- Outer housing of a benchtop plate sealer with mains inside: a hood at the rear, a low deck in front. It carries no machine forces.
- Datum: x from the rear, y from the centreline, z from the bench. Limits: 530 x 135 x 160 mm.
- Base plate: x 4.5 to 466, y ±56, z 6 to 14 mm. M3 threads in its rear edge at y ±34, z 10 mm; slots for M3 screws from below at x 295 and 446, y ±50 mm.
- Inside the hood, parts reach z 139.5 mm up to x 245 mm, and z 135 mm up to x 257 mm, within y ±54 mm; above z 136 mm they stay within y ±52 mm.
- A carriage up to 89 mm wide slides from hood to deck, from z 45 mm up, as far as x 426 mm. With its plate it reaches z 80 mm. A hinged guard hangs in the hood's mouth, from z 83 mm up, and cuts the drive when a finger moves it.
- Rear: mains connector and switch at z 73 mm need 55 x 38 mm; a 50 W supply needs air.
- Lamp: 16 mm thread, x 39, z 123 mm, on one side. Infrared switch (the touch module): under the deck at x 456 mm, on two 2.2 mm tapping screws at y ±12 mm.
- 600 a year; flame-retardant; wiped wet.

A stepped box with openings on four faces would take many bends and seams in sheet metal. At 600 a year over several years one mould pays, so it is moulded in flame-retardant ABS with 3 mm walls.

The mould parts at the lower rim and opens upward. The sides lean in 0.5 degrees, the ends 5 and the hood's face 14, so the part releases. Outer edges of 7 mm match inner ones of 4 mm and keep the wall even. The core forms the carrier's opening, 91 mm wide; only the lamp's hole and the rear wall's holes need slides.

The rear wall has the connector's window, nine vent slots and two countersunk screw holes. In front, four bosses come down only 11 mm from the deck and take threaded inserts; 25 mm steel pillars bridge the rest to the base.

Over the infrared switch, a recess of 7 x 15 mm with a 1.2 mm ledge takes a dark window.

The part in FreeCAD (millimetres):

```python
"""Shell."""

import FreeCAD as App
import Part
from FreeCAD import Vector
from math import cos, radians, sin, tan

LENGTH, WIDTH, HEIGHT = 472, 119, 143
RIM_Z, DECK_Z, HOOD_X = 2, 53, 281.5  # lower edge, deck, foot of the hood's face
END_LEAN, HOOD_LEAN, EDGE_R, WALL = 5, 14, 7, 3
DRAFT = 0.5  # the upright sides lean in for the mould
OPENING_W, OPENING_END, OPENING_TOP, OPENING_R = 91, 435, 105, 4
LAMP_X, LAMP_Z, LAMP_HOLE = 39, 123, 16.2
WINDOW_X = 456
WINDOW_L = 7
WINDOW_W = 15
WINDOW_T = 1.5
WINDOW_LEDGE = 1.2
LANE_Y = 50  # the screw bosses' distance from the centreline
BOSS_XS = (295, 446)
BOSS_D = 7.6
BOSS_RIB = 1.8
INSERT_D = 4
PILLAR_L = 25
TOUCH_Y, TOUCH_BOSS_D, TOUCH_BOSS_H, TOUCH_PILOT = 12, 5, 5, 1.8
REAR_SCREW_Y = 34
REAR_SCREW_Z = 10
REAR_SINK_X = 1.1
REAR_PAD_W = 12
INLET_Z, INLET_WINDOW = 73, (55, 38)  # clears the grip of an IEC C13 connector, the fuse drawer and the mains switch
VENT_Z, VENT_H, VENT_W, VENT_PITCH, VENTS = 119, 22, 2.5, 7, 9
BASE_Z = 6
BASE_T = 8
BASE_X = 4.5
BASE_TOP = BASE_Z + BASE_T
CLEAR = {3: 3.4, 4: 4.5}
FLAT_HEAD = 2.24 * 3  # ISO 10642 M3
TO_YZ = App.Rotation(Vector(1, 1, 1), 120)  # x to y, y to z, z to x


def slope(angle):
    return tan(radians(angle))


def both(x, y):
    return [(x, -y), (x, y)]


def box(x0, x1, y0, y1, r=0):
    """The corners (x, y, radius) of a rectangle."""
    return [(x0, y0, r), (x1, y0, r), (x1, y1, r), (x0, y1, r)]


def centred(length, width, r=0, x=0, y=0):
    return box(x - length / 2, x + length / 2, y - width / 2, y + width / 2, r)


def mirrored(half):
    """The corners of an outline from those of its +x half."""
    return half + [(-x, y, r) for x, y, r in reversed(half)]


def outline(corners):
    """The face in XY of a polygon with rounded corners."""
    points = [Vector(x, y, 0) for x, y, r in corners]
    edges, ends = [], []
    for i, (x, y, r) in enumerate(corners):
        p = points[i]
        if not r:
            ends.append((p, p))
            continue
        back = (points[i - 1] - p).normalize()
        ahead = (points[(i + 1) % len(points)] - p).normalize()
        half = back.getAngle(ahead) / 2
        inward = (back + ahead).normalize()
        start, end = p + back * (r / tan(half)), p + ahead * (r / tan(half))
        edges.append(Part.Arc(start, p + inward * (r / sin(half) - r), end).toShape())
        ends.append((start, end))
    for i in range(len(ends)):
        edges.append(Part.LineSegment(ends[i - 1][1], ends[i][0]).toShape())
    return Part.Face(Part.Wire(Part.sortEdges(edges)[0]))


def extrude_x(face, x, length):
    """Extrudes a face drawn in XY along x, as if drawn in YZ at x."""
    solid = face.extrude(Vector(0, 0, length))
    solid.Placement = App.Placement(Vector(x, 0, 0), TO_YZ)
    return solid


def drafted_block(x, y, z, length, width, height):
    """A block centred on x, y that widens upwards by the draft."""
    a, b, grow = length / 2, width / 2, height * slope(DRAFT)
    block = Part.makeWedge(-b, 0, -a, -a - grow, -b - grow, b, height, a, a + grow, b + grow)
    block.Placement = App.Placement(Vector(x, y, z), TO_YZ)
    return block


BOSSES = [p for x in BOSS_XS for p in both(x, LANE_Y)]
DECK_UNDER, BOSS_Z = DECK_Z - WALL, BASE_TOP + PILLAR_L


def side_y(z, inset=0):
    return WIDTH / 2 - inset - (z - RIM_Z) * slope(DRAFT)


def end_x(z, inset=0):
    return inset / cos(radians(END_LEAN)) + (z - RIM_Z) * slope(END_LEAN)


def hood_x(z, inset=0):
    return HOOD_X - inset / cos(radians(HOOD_LEAN)) - (z - DECK_Z) * slope(HOOD_LEAN)


def shell_body(inset):
    """The stepped body: the outside of the shell, or with inset the room in it."""
    top, deck = HEIGHT - inset, DECK_Z - inset
    profile = [(end_x(RIM_Z, inset), RIM_Z), (LENGTH - end_x(RIM_Z, inset), RIM_Z), (LENGTH - end_x(deck, inset), deck),
               (hood_x(deck, inset), deck), (hood_x(top, inset), top), (end_x(top, inset), top)]
    points = [Vector(x, -WIDTH, z) for x, z in profile]
    body = Part.Face(Part.makePolygon(points + points[:1])).extrude(Vector(0, 2 * WIDTH, 0))
    sides = outline(mirrored([(side_y(0, inset), 0, 0), (side_y(2 * top, inset), 2 * top, 0)]))
    body = body.common(extrude_x(sides, 0, LENGTH)).removeSplitter()
    edges = [e for e in body.Edges
             if e.CenterOfMass.z > RIM_Z + 1 and abs(e.CenterOfMass.x - hood_x(deck, inset)) > 1]
    return body.makeFillet(EDGE_R - inset, edges)


def shell_opening():
    """The mouth in the hood's face and the long opening in the deck."""
    low, back = DECK_UNDER - EDGE_R, hood_x(HEIGHT, EDGE_R)
    face = outline(mirrored([(OPENING_W / 2 + (DECK_Z - low) * slope(DRAFT), low, 0),
                             (OPENING_W / 2 - (OPENING_TOP - DECK_Z) * slope(DRAFT), OPENING_TOP, OPENING_R)]))
    opening = extrude_x(face, back, OPENING_END - back)
    edges = [e for e in opening.Edges
             if e.CenterOfMass.x > OPENING_END - 1 and abs(e.CenterOfMass.y) > OPENING_W / 2 - 1]
    return opening.makeFillet(OPENING_R - 0.5, edges)


def shell_bosses():
    """Screw bosses with their ribs, the touch module's bosses and the pads behind the rear screws."""
    bosses = []
    height = DECK_UNDER + 1 - BOSS_Z
    for x, y in BOSSES:
        bosses.append(Part.makeCone(BOSS_D / 2, BOSS_D / 2 + height * slope(DRAFT), height, Vector(x, y, BOSS_Z)))
        bosses.append(drafted_block(x, y * (1 + 5 / LANE_Y), BOSS_Z, BOSS_RIB, 4, DECK_UNDER - 1 - BOSS_Z))
    for x, y in both(WINDOW_X, TOUCH_Y):
        bosses.append(Part.makeCone(TOUCH_BOSS_D / 2, TOUCH_BOSS_D / 2 + 0.1, TOUCH_BOSS_H + 1,
                                    Vector(x, y, DECK_UNDER - TOUCH_BOSS_H)))
    for x, y in both(BASE_X - (BASE_TOP - RIM_Z) * slope(DRAFT) - 1, REAR_SCREW_Y):
        bosses.append(drafted_block(x, y, RIM_Z, 2, REAR_PAD_W, 2 * (BASE_TOP - RIM_Z)))
    return bosses


def shell_pins():
    """Holes for the M3 inserts, and pilots for the touch module's screws."""
    pins = [Part.makeCylinder(INSERT_D / 2, DECK_UNDER - BOSS_Z - 1, Vector(x, y, BOSS_Z)) for x, y in BOSSES]
    for x, y in both(WINDOW_X, TOUCH_Y):
        pins.append(Part.makeCylinder(TOUCH_PILOT / 2, TOUCH_BOSS_H + 0.6, Vector(x, y, DECK_UNDER - TOUCH_BOSS_H)))
    return pins


def shell_window():
    """The recess for the dark window, and the aperture under it."""
    recess = outline(centred(WINDOW_L, WINDOW_W, 0.5, WINDOW_X)).extrude(Vector(0, 0, WINDOW_T))
    recess.translate(Vector(0, 0, DECK_Z - WINDOW_T))
    aperture = outline(centred(WINDOW_L - 2 * WINDOW_LEDGE, WINDOW_W - 2 * WINDOW_LEDGE, 0.5, WINDOW_X))
    aperture = aperture.extrude(Vector(0, 0, WALL))
    aperture.translate(Vector(0, 0, DECK_UNDER))
    return [recess.fuse(aperture).removeSplitter()]


def shell_lamp_hole():
    return Part.makeCylinder(LAMP_HOLE / 2, WIDTH / 2 - LANE_Y, Vector(LAMP_X, -LANE_Y, LAMP_Z), Vector(0, -1, 0))


def vent_slot(x):
    """The face in XY of an upright slot."""
    r, low, high = VENT_W / 2, VENT_Z - (VENT_H - VENT_W) / 2, VENT_Z + (VENT_H - VENT_W) / 2
    a, b, c, d = Vector(x - r, low, 0), Vector(x + r, low, 0), Vector(x + r, high, 0), Vector(x - r, high, 0)
    return Part.Face(Part.Wire([
        Part.Arc(a, Vector(x, low - r, 0), b).toShape(),
        Part.LineSegment(b, c).toShape(),
        Part.Arc(c, Vector(x, high + r, 0), d).toShape(),
        Part.LineSegment(d, a).toShape(),
    ]))


def shell_rear_holes():
    """Inlet window, vent slots and two countersunk holes in the rear wall."""
    faces = [outline(centred(*INLET_WINDOW, 3, y=INLET_Z))]
    faces += [vent_slot((i - (VENTS - 1) / 2) * VENT_PITCH) for i in range(VENTS)]
    holes = [extrude_x(face, 0, end_x(HEIGHT, EDGE_R)) for face in faces]
    along = Vector(1, 0, 0)
    for y in (-REAR_SCREW_Y, REAR_SCREW_Y):
        sink = Vector(REAR_SINK_X, y, REAR_SCREW_Z)
        holes.append(Part.makeCylinder(CLEAR[3] / 2, BASE_X, sink, along))
        holes.append(Part.makeCone(FLAT_HEAD / 2, CLEAR[3] / 2, (FLAT_HEAD - CLEAR[3]) / 2, sink, along))
        holes.append(Part.makeCylinder(FLAT_HEAD / 2, REAR_SINK_X, Vector(0, y, REAR_SCREW_Z), along))
    return holes


shell = shell_body(0).cut(shell_body(WALL))
shell = shell.multiFuse(shell_bosses()).removeSplitter()
for tool in shell_pins() + [shell_opening()] + shell_window() + [shell_lamp_hole()] + shell_rear_holes():
    shell = shell.cut(tool)

result = shell.removeSplitter()
Part.show(result)
```
